In a robot that mops with a turning roller, this part wrings dirty water from the pile into a gutter. Measure back from the roller's axis. The pile is 8 mm thick, 22 mm in radius and 196 mm long; rubber fins on the roller's other half reach 20.2 mm and must not be touched. The part's top lies level with the axis, against four bosses 30 mm back, at 30 and 90 mm to either side of the middle, for 2.2 mm screws. Below it, 24 to 26 mm back, runs a supporting wall; the gutter lies behind that. The pile moves downward past the edge and drags with up to 17 N in all. End walls leave 197.2 mm. It meets water, detergent and grit, and 50,000 are needed a year.

The edge lies 20.5 mm from the axis. There it bites 1.5 mm into the pile, about a fifth of its depth, and still clears the fins by 0.3 mm.

Stainless 304 resists detergent and grit. A flat piece 1 mm thick can be blanked and pierced in one stroke, which keeps edge and screw holes true to each other.

The strip is 196.6 mm long and 6.5 mm wide, so it covers the supporting wall and ends 1 mm behind it. Four ears reach back to the screws. Between them the water runs off the rear edge into the gutter; a full-width plate would roof the gutter over.

The drag presses the strip onto the wall, and only 3.5 mm stand free. The bending stress is 17 × 3.5 / (196.6 × 1² / 6) = 1.8 MPa, so the edge stays straight. The outer corners are rounded to 1 mm.

The part in FreeCAD (millimetres):

```python
"""Scraper. It stays screwed to its bosses when the supporting wall and the gutter are taken off.
z = 0 is its underside; the roller's axis lies at x = -74, z = 1, and back is toward -x."""

import FreeCAD as App
import Part
from FreeCAD import Vector

SMALL_CLEAR = 2.4
ROLLER = (-74, 22)  # x, and the height over the robot's floor, which isn't used here
ROLLER_R = 22
ROLLER_HALF = 98
HEAD_X = (-100, -48)
SCRAPER_T, SCRAPER_BITE = 1, 1.5  # it wrings the pile by a fifth, and clears the fins
SCRAPER_SCREWS = [(-104, y) for y in (-90, -30, 30, 90)]


def holes(d, places, a, b):
    return [Part.makeCylinder(d / 2, b - a, Vector(x, y, a)) for x, y in places]


blade, back, end = ROLLER[0] - ROLLER_R + SCRAPER_BITE, HEAD_X[0] - 1, ROLLER_HALF + 0.3
ears = [corner for x, y in reversed(SCRAPER_SCREWS) for corner in ((back, y + 3.2), (x - 3.2, y + 3.2), (x - 3.2, y - 3.2), (back, y - 3.2))]
corners = [(blade, end), (back, end), *ears, (back, -end), (blade, -end)]
outline = Part.makePolygon([Vector(x, y, 0) for x, y in corners + corners[:1]])
scraper = Part.Face(outline).extrude(Vector(0, 0, SCRAPER_T))
scraper = scraper.makeFillet(1, [e for e in scraper.Edges if e.BoundBox.ZLength > SCRAPER_T / 2])
scraper = scraper.cut(holes(SMALL_CLEAR, SCRAPER_SCREWS, -1, 2))

result = scraper
Part.show(result)
```
